- Holds one end of the release rod under the edge of a boat seat's slide plate.
- Datum: the rod's axis; distances are inward, toward the plate, and up.
- Rod: 6 mm stainless, turning 17° at each use.
- Plate: flat side face 6 mm inward; underside 1 mm up, with its lip running inward to 17.5 mm; the edge between the two is rounded to 1.5 mm. A 5.5 mm hole for an M5 screw lies 13.7 mm inward.
- A latch bar on the rod turns beside this part, 0.5 mm away, and pushes against its end face with up to 500 N along the rod when the sitter braces.
- The part must not twist on the plate under that push.
- Salt spray, no upkeep.
- Two per seat, 24,000 a year.

Everything this bearing needs can be seen in one cross-section: an eye for the rod, a foot under the plate and a stop against its side. So it is a 15 mm slice of an extruded 6063-T6 bar, drilled once and anodised.

The eye is 11 mm outside with a 6.4 mm bore, which leaves the rod 0.4 mm of play and a 2.3 mm wall.

The foot is 4 mm thick and reaches 19 mm inward, past the screw. A single M5 screw could let the part twist when the latch bar pushes on it. A shoulder therefore rises 3 mm above the foot and lies flat against the plate's side. If clamping friction gave way and the push came in line with the rod, 13.7 mm from the screw, it would press the shoulder's end, 7.5 mm along from the screw, against the plate with 500 × 13.7 / 7.5 = 913 N. The screw would hold that as well as the push: √(500² + 913²) = 1041 N, or 1041 / 14.2 = 73 MPa in shear. A stainless A4-70 screw yields at about 260 MPa in shear.

The screw hole is 5.5 mm, the same as in the plate.

The model, in CadQuery:

```python
"""Rod bearing."""

import cadquery as cq

WALL = 3
M5_CLEAR = 5.5
PLATE_W = 184
GUTTER_Y = 79
ROD_OUT = 6
ROD_DROP = 1
EYE_R = 5.5
BEARING_L = 15
BEARING_BORE = 6.4
FOOT_T = 4
SCREW_Y = 84.3
ROD_Y = -PLATE_W / 2 - ROD_OUT

foot = (
    cq.Workplane("YZ")
    .polyline([
        (0, ROD_DROP - FOOT_T),
        (-ROD_Y - GUTTER_Y, ROD_DROP - FOOT_T),
        (-ROD_Y - GUTTER_Y, ROD_DROP),
        (ROD_OUT, ROD_DROP),
        (ROD_OUT, ROD_DROP + WALL),
        (0, ROD_DROP + WALL),
    ])
    .close()
    .extrude(BEARING_L / 2, both=True)
)

bearing = (
    cq.Workplane("YZ")
    .circle(EYE_R)
    .extrude(BEARING_L / 2, both=True)
    .union(foot)
    .edges("|X")
    .fillet(0.5)
    .faces(">X")
    .workplane(origin=(0, 0, 0))
    .pushPoints([(0, 0)])
    .hole(BEARING_BORE)
    .copyWorkplane(cq.Workplane("XY", origin=(0, 0, ROD_DROP)))
    .pushPoints([(0, -ROD_Y - SCREW_Y)])
    .hole(M5_CLEAR)
)

result = bearing
```
